- Protects a robot's cable bundle where a steel strap holds it to a casting, beside a joint that moves all day.
- The strap is 12 mm wide. With the casting it encloses a space 40 mm wide and 25 mm high; the strap's inside corners have a 1.5 mm radius.
- The larger bundle has 13 round cables and hoses in three rows, about 31 × 16 mm. The smaller has nine.
- The lines must not touch steel or casting, and must not be crushed.
- Grease and some oil mist.
- Each robot has two such places: 1,200 pieces a year.

Lines that must touch neither strap nor casting need a closed frame, not a pad. The liner fills the 40 × 25 mm space and has a 4 mm wall on all four sides. The opening is 32 × 17 mm, so the larger bundle is guided with less than 1 mm to spare each way and not squeezed.

NBR stands the grease and oil. The shape is the same all the way through, so a steel-rule die cuts it from 8 mm sheet in one stroke. Those 8 mm lie along the cables and leave 2 mm of the strap free at each edge.

The outer corners have a 2 mm radius, a little more than the strap's bend, so the liner seats fully. The inner corners have 4 mm, which suits round jackets and keeps the frame from tearing there.

An unbroken ring couldn't be fitted to a finished harness: the bundle leaves no room for a plug to pass through the opening. So the die has one more blade, which cuts right through the 4 mm wall in the middle of the casting side. The frame opens there to take the lines one by one, and the strap and the casting hold the cut shut. The blade takes no rubber away; the model shows its cut 0.2 mm wide.

The model, in build123d:

```python
"""Saddle liner."""

import math
from typing import NamedTuple
from build123d import *

def polar(radius, angle, centre=(0, 0)):
    return centre[0] + radius * math.cos(math.radians(angle)), centre[1] + radius * math.sin(math.radians(angle))


def circle_of(count, diameter, first=0):
    return [polar(diameter / 2, first + 360 * k / count) for k in range(count)]


def pairs(*points):
    """Each point and its twin across the x axis."""
    return [(x, side * y) for x, y in points for side in (1, -1)]


def oblong(x0, x1, y0, y1, r):
    """The four corner circles of a rounded rectangle."""
    return [(x0 + r, y0 + r, r), (x1 - r, y0 + r, r), (x1 - r, y1 - r, r), (x0 + r, y1 - r, r)]


def shrunk(circles, inset):
    return [(x, y, r - inset) for x, y, r in circles]


class Bolts(NamedTuple):
    """A pattern of screws: thread, length and places."""
    m: int
    length: int
    points: list


FOREARM = 690
GASKET = 1.5
SHIM = {3: 6, 4: 8}  # DIN 988 rings, as thick as the seam, lie in a gasket's holes and take the screws' pull
PITCH = {3: 0.5, 4: 0.7, 5: 0.8, 6: 1, 8: 1.25, 10: 1.5, 12: 1.75, 16: 2}
CLEAR = {3: 3.4, 4: 4.5, 5: 5.5, 6: 6.6, 8: 9, 10: 11, 12: 14}


class Motor(NamedTuple):
    watts: int
    square: float
    stator: float
    brake: float
    encoder: float
    pilot: float
    bolt_circle: float
    m: int
    flange: float
    shaft: float
    shaft_length: float
    grams: int

    @property
    def points(self):
        return circle_of(4, self.bolt_circle, 45)


MOTOR_750 = Motor(750, 80, 68, 34, 26, 70, 90, 6, 8, 19, 36, 2900)
MOTOR_200 = Motor(200, 60, 46, 30, 26, 50, 70, 5, 6, 14, 30, 1200)
MOTOR_100 = Motor(100, 40, 44, 24, 22, 30, 46, 3, 5, 8, 30, 600)
BELT_PITCH = 5
MODULE = BELT_PITCH / math.pi
BELTS = {"J1": (32, 48, 355, 25), "J3": (32, 40, 575, 16), "J4": (20, 32, 255, 10), "J5": (20, 20, 500, 10), "J6": (20, 20, 350, 10)}


def centres(joint):
    small, large, length, _ = BELTS[joint]
    run = length - BELT_PITCH * (small + large) / 2
    return (run + math.sqrt(run ** 2 - 2 * (MODULE * (large - small)) ** 2)) / 4


BUFFER_PLAN, BUFFER_T = oblong(-8.5, 8.5, -6, 6, 1.5), 3
J1_PLATE = Bolts(6, 20, pairs((50, 66), (82, 66)))
BOTTOM_D = 280
BOTTOM_OPENING = 248
BOTTOM = Bolts(4, 12, circle_of(8, 263, 22.5))
BACK_HALF = 100
BACK_LOW = 14
BACK_TOP = 200
BOX = Bolts(4, 20, [(side * 92, z) for side in (1, -1) for z in (30, 107, 184)])
BRACKET = Bolts(4, 12, [(side * 75, z) for side in (1, -1) for z in (101, 167)])
BRACKET_PLAN, BRACKET_T = oblong(-81, 81, 94, 174, 5), 3.04
BOARD_AT = (-30, 134)
BOARD = Bolts(3, 8, pairs((35, 31), (-35, 31)))
HOLDER_AT = (42, 134)
CELL_PITCH = 17
HOLDER = Bolts(3, 5, pairs((0, CELL_PITCH)))
SHOULDER_CHEEK = [(0, 0, 118), (68, -113, 77)]
CHEEK_TAPER = 4  # a cheek's outline shrinks so much from the middle to its cover
HATCH_D, HATCH_LID, LID_T = 126, 156, 3.04
HATCH_SCREWS = Bolts(4, 10, circle_of(6, 141))
ARM_CHEEK = [(0, 0, 100), (0, -centres("J3"), 67)]  # about J3
J3_PLATE = Bolts(5, 16, [(side * 51, y) for side in (1, -1) for y in (20, 52)])  # about the motor
PLATE_T = 6.35
LINK_DEEP = 71
ELBOW_LID = [(-232, -50, 10), (-40, -10, 50), (-40, 10, 50), (-232, 50, 10)]
ELBOW_OPENING = [(-221, -35, 10), (-50, -10, 35), (-50, 10, 35), (-221, 35, 10)]
ELBOW_LID_SCREWS = Bolts(4, 12, pairs((-224, 53), (-117, 53)) + [(-2, 0)])
J4_PLATE = Bolts(5, 16, [(38, -56), (-38, -56)])  # outside the reducer, so that a driver reaches them from the front
BAND = 432
FOREARM_SIDE = [(-FOREARM, 0, 54), (-570, -31, 40), (-230, -31, 40), (-230, 31, 40), (-570, 31, 40)]
COVER_INSET = 7.5
J5_PLATE = Bolts(4, 12, pairs((20, 40), (-20, 40)))
J6_PLATE = Bolts(4, 12, pairs((12, 32), (-12, 32)))
SIDE_SCREWS = Bolts(3, 12, pairs((-588, 55), (-441, 51)))
VALVE_LID = oblong(-554, -466, -32, 32, 8)
VALVE_T = 7.94
VALVE_OPENING = oblong(-540, -480, -19, 19, 6)
VALVE = Bolts(4, 16, pairs((-546, 25), (-474, 25)))
AIR_OUTLETS, OUTLET_THREAD = pairs((-532, 8)), 5
HAND_BOARD_AT = (-502, 0)
HAND_BOARD = Bolts(3, 8, [(-16, 13), (16, -13)])
SADDLE_SPAN = 40
SADDLE_HIGH = 25
SADDLE_CORNER = 2
LINER_WALL, LINER_WIDE = 4, 8
SLIT = 0.2  # through the wall on the casting, to let the lines in; the blade takes no rubber away, and the cut is only drawn so wide


def near(z=0, x=0, y=0):
    """A face that looks to the near side."""
    return Pos(x, y, z)


def outline(circles, inset=0):
    """The closed line that runs anticlockwise round circles (x, y, r); a negative r is a hollow corner."""
    rounds = [(Vector(x, y), r - inset) for x, y, r in circles]
    if len(rounds) == 1:
        return Wire.make_circle(rounds[0][1], Plane(rounds[0][0]))
    runs = []
    for (a, ra), (b, rb) in zip(rounds, rounds[1:] + rounds[:1]):
        out = (b - a).normalized().rotate(Axis.Z, -math.degrees(math.acos((ra - rb) / (b - a).length)))
        runs.append((a + out * ra, b + out * rb))
    return Wire([edge for (p, q), (s, _) in zip(runs, runs[1:] + runs[:1]) for edge in (Edge.make_line(p, q), Edge.make_tangent_arc(q, q - p, s))])


def sketch(circles, inset=0, at=Location()):
    return at * Face(outline(circles, inset))


def corners(profile):
    """A profile's points (r, z), with the chamfers that some carry as a third number."""
    points = []
    for k, (r, z, *chamfer) in enumerate(profile):
        here = Vector(r, z)
        ends = [here + (Vector(*other[:2]) - here).normalized() * chamfer[0] for other in (profile[k - 1], profile[(k + 1) % len(profile)])] if chamfer else [here]
        points += [(p.X, p.Y) for p in ends]
    return points


def section(profile, at=Location()):
    """Half of a round part's section, to revolve about z."""
    return at * Face(Wire.make_polygon([(r, 0, z) for r, z in corners(profile)]))


def round_body(profile, at=Location()):
    return at * Solid.revolve(section(profile), 360, Axis.Z)


def cut(tool, face, points):
    add([face * Pos(x, y) * tool for x, y in points], mode=Mode.SUBTRACT)


def tap_drill(m):
    return round(m - PITCH[m] + 0.01, 1)


def drilled(face, points, diameter, depth):
    cut(Solid.make_cylinder(diameter / 2, depth, Plane.XY.offset(-depth)), face, points)


def tapped(face, points, m, depth):
    """Blind threads: the tap drill goes three pitches deeper and leaves its point."""
    drill, end = tap_drill(m) / 2, depth + 3 * PITCH[m]
    cut(round_body([(0, 0), (m / 2, 0), (m / 2, -depth), (drill, -depth), (drill, -end), (0, -end - 0.6 * drill)]), face, points)


BOX_PLAN, BOX_MOUTH = oblong(-BACK_HALF, BACK_HALF, BACK_LOW, BACK_TOP, 8), oblong(-83.5, 83.5, 22, 191.5, 8)
SIDE_PLAN = [(x, y, r - COVER_INSET) for x, y, r in FOREARM_SIDE[:2]] + [(-BAND - 11, side * (LINK_DEEP - COVER_INSET - 10), 10) for side in (-1, 1)] + [(*FOREARM_SIDE[4][:2], FOREARM_SIDE[4][2] - COVER_INSET)]


class Plate(NamedTuple):
    outline: list
    thickness: float
    windows: list = []  # cut with the outline
    taps: list = []  # (x, y, thread, depth); no depth: through
    drills: list = []  # (x, y, diameter)


def holes(bolts, at=(0, 0)):
    return [[(x + at[0], y + at[1], CLEAR[bolts.m] / 2)] for x, y in bolts.points]


def shim_holes(bolts):
    return [[(x, y, SHIM[bolts.m] / 2)] for x, y in bolts.points]


def motor_plate(motor, plan, bolts, thickness, slot_angle=0, at=(0, 0)):
    """About the motor's axis: its pilot, its four threads, and slots along the belt."""
    slots = [[(*polar(way * 1.5, slot_angle, (x + at[0], y + at[1])), CLEAR[bolts.m] / 2) for way in (1, -1)] for x, y in bolts.points]
    return Plate(plan, thickness, [[(0, 0, motor.pilot / 2 + 0.15)]] + slots, [(x, y, motor.m, None) for x, y in motor.points])


J1_X, J4_DROP = centres("J1"), centres("J4")
PLATES = {
    "Bottom plate": Plate([(0, 0, BOTTOM_D / 2 - 1)], LID_T, holes(BOTTOM)),
    "Hatch lid": Plate([(0, 0, HATCH_LID / 2)], LID_T, holes(HATCH_SCREWS)),
    "Board bracket": Plate(BRACKET_PLAN, BRACKET_T, holes(BRACKET), [(x + HOLDER_AT[0], y + HOLDER_AT[1], HOLDER.m, None) for x, y in HOLDER.points],
                           [(x + BOARD_AT[0], y + BOARD_AT[1], 4.2) for x, y in BOARD.points]),
    "Valve bay lid": Plate(VALVE_LID, VALVE_T, holes(VALVE), [(x, y, OUTLET_THREAD, None) for x, y in AIR_OUTLETS] + [(x + HAND_BOARD_AT[0], y, HAND_BOARD.m, 4.3) for x, y in HAND_BOARD.points]),
    "J1 motor plate": motor_plate(MOTOR_750, [(-32, -66, 10), (7, -66, 10), (34, -34, 8), (34, 34, 8), (7, 66, 10), (-32, 66, 10)], J1_PLATE, PLATE_T, at=(-J1_X, 0)),
    "J3 motor plate": motor_plate(MOTOR_750, [(0, 0, 53), (51, 20, 8), (51, 54, 9), (-51, 54, 9), (-51, 20, 8)], J3_PLATE, PLATE_T, 90),
    "J4 motor plate": motor_plate(MOTOR_200, [(-26, -26, 6), (26, -26, 6), (38, 3, 6.5), (38, 8, 6.5), (26, 26, 6), (-26, 26, 6), (-38, 8, 6.5), (-38, 3, 6.5)],
                                  J4_PLATE, PLATE_T, 90, (0, J4_DROP)),
    "J5 motor plate": motor_plate(MOTOR_200, oblong(-32, 32, -46.5, 46.5, 6), J5_PLATE, PLATE_T),
    "J6 motor plate": motor_plate(MOTOR_100, oblong(-23, 23, -39, 39, 6), J6_PLATE, PLATE_T),
    "Bottom gasket": Plate([(0, 0, BOTTOM_D / 2 - 1)], GASKET, [[(0, 0, BOTTOM_OPENING / 2)]] + shim_holes(BOTTOM)),
    "Box gasket": Plate(shrunk(BOX_PLAN, 1), GASKET, [BOX_MOUTH] + shim_holes(BOX)),
    "Hatch gasket": Plate([(0, 0, HATCH_LID / 2)], GASKET, [[(0, 0, HATCH_D / 2)]] + shim_holes(HATCH_SCREWS)),
    "Shoulder cover gasket": Plate(shrunk(SHOULDER_CHEEK, CHEEK_TAPER + 0.3), GASKET, [shrunk(SHOULDER_CHEEK, CHEEK_TAPER + 4.5)]),
    "Elbow cover gasket": Plate(shrunk(ARM_CHEEK, CHEEK_TAPER + 0.3), GASKET, [shrunk(ARM_CHEEK, CHEEK_TAPER + 4.5)]),
    "Elbow lid gasket": Plate(shrunk(ELBOW_LID, 0.5), GASKET, [ELBOW_OPENING] + shim_holes(ELBOW_LID_SCREWS)),
    "Forearm cover gasket": Plate(shrunk(SIDE_PLAN, 0.3), GASKET, [[(-FOREARM, 0, 42.6), (-582, -38, 10), (-456, -38, 10), (-456, 38, 10), (-582, 38, 10)]] + shim_holes(SIDE_SCREWS)),
    "Valve bay gasket": Plate(VALVE_LID, GASKET, [VALVE_OPENING] + shim_holes(VALVE)),
    "Buffer": Plate(BUFFER_PLAN, BUFFER_T),
    "Saddle liner": Plate(oblong(-SADDLE_SPAN / 2, SADDLE_SPAN / 2, 0, SADDLE_HIGH, SADDLE_CORNER), LINER_WIDE,
                          [oblong(LINER_WALL - SADDLE_SPAN / 2, SADDLE_SPAN / 2 - LINER_WALL, LINER_WALL, SADDLE_HIGH - LINER_WALL, 4), [(0, -1, SLIT / 2), (0, LINER_WALL + 1, SLIT / 2)]]),
}
name = "Saddle liner"

size = PLATES[name]
top = near(size.thickness)
with BuildPart() as part:
    extrude(sketch(size.outline), size.thickness)
    extrude([sketch(window) for window in size.windows], size.thickness, dir=(0, 0, 1), mode=Mode.SUBTRACT)
    for x, y, m, depth in size.taps:
        tapped(top, [(x, y)], m, depth) if depth else drilled(top, [(x, y)], m, size.thickness)
    for x, y, diameter in size.drills:
        drilled(top, [(x, y)], diameter, size.thickness)

result = part.part
```
